In a two-pole surge protector base, neutral arrives at the upper right but is also needed at a plug contact at the lower left. This part connects the two. The datum is the middle of the base, with depth measured before the rail's front face.

- Upper end: welded behind a flat neutral strap, 7 mm wide, centred 9 mm right, its lower edge 19 mm up, its rear face 5.1 mm before the rail.
- Lower end: carries a contact centred 9 mm left. The contact's tail, 3.4 mm wide, is welded on from the front between 19 and 24.1 mm down, at a plane 6.3 mm before the rail.
- It crosses a centre wall through an opening from 29.8 mm down to 9 mm up, and from 3.4 to 6.8 mm before the rail. The opening's lower end reaches further forward, so that link and contact pass through together from the right.
- Line parts at the upper left and earth parts at the lower right start 19 mm from mid-height; keep 5 mm of air to both.
- Surges of 40 kA, about 22,000 A²s.
- 200,000 a year.

A straight diagonal bar would meet both welds askew, so I crank the link: two upright legs joined by a 45° run through the wall's opening. It crosses the wall between 6 mm below and 6 mm above mid-height, and stays more than 10 mm from the line and earth parts.

The two weld planes differ. The upper leg lies behind the strap, and the lower one must bring its front face to 6.3 mm before the rail. With 1.2 mm copper, a joggle of one thickness does both.

The legs are 7 mm wide, like the strap. Their 8.4 mm² warms by 0.0051 x 22,000 / 8.4², about 1.6 K in a surge. Each leg runs to 28.9 mm from the middle, which gives the contact's base a backing beyond its weld.

It is blanked and joggled in a progressive die, then tinned. The cranked blanks nest in one another along the strip, which saves copper.

The part in build123d (millimetres):

```python
"""Neutral link."""

from build123d import *

MODULE = 18
POLE_X = MODULE / 2
FLOOR_Y = -9
FOOT_Y = -5.7
FOOT_Z = 19
STRAP_W, STRAP_T, STRAP_R = 7, 1.2, 1
CLIP_Z = 24.1
CLIP_W = 5.2
LINK_Y = FOOT_Y + STRAP_T
LINK_Z = CLIP_Z + CLIP_W - 0.4
LINK_KNEE = 9
LINK_LINE = [(FOOT_Y, -LINK_Z), (FOOT_Y, 0.5 - FOOT_Z), (LINK_Y, 3 - FOOT_Z), (LINK_Y, LINK_Z)]
LINK_EDGE = [(x + STRAP_W / 2, z) for x, z in ((-POLE_X, -LINK_Z), (-POLE_X, -LINK_KNEE - 1.5), (POLE_X, LINK_KNEE - 1.5), (POLE_X, LINK_Z))]
LINK_OUTLINE = LINK_EDGE + [(-x, -z) for x, z in LINK_EDGE]


def ribbon(line, thickness, radius):
    """The edge view of a strip that is bent along its middle line."""
    with BuildSketch() as edge:
        with BuildLine():
            FilletPolyline(line, radius=radius + thickness / 2)
        trace(line_width=thickness)
    return edge.sketch


with BuildPart() as link:
    with BuildSketch(Plane.YZ):
        add(ribbon(LINK_LINE, STRAP_T, STRAP_R))
    extrude(amount=MODULE, both=True)
    with BuildSketch(Plane.XZ):
        Polygon(LINK_OUTLINE)
    extrude(amount=-FLOOR_Y, mode=Mode.INTERSECT)

result = link.part
```
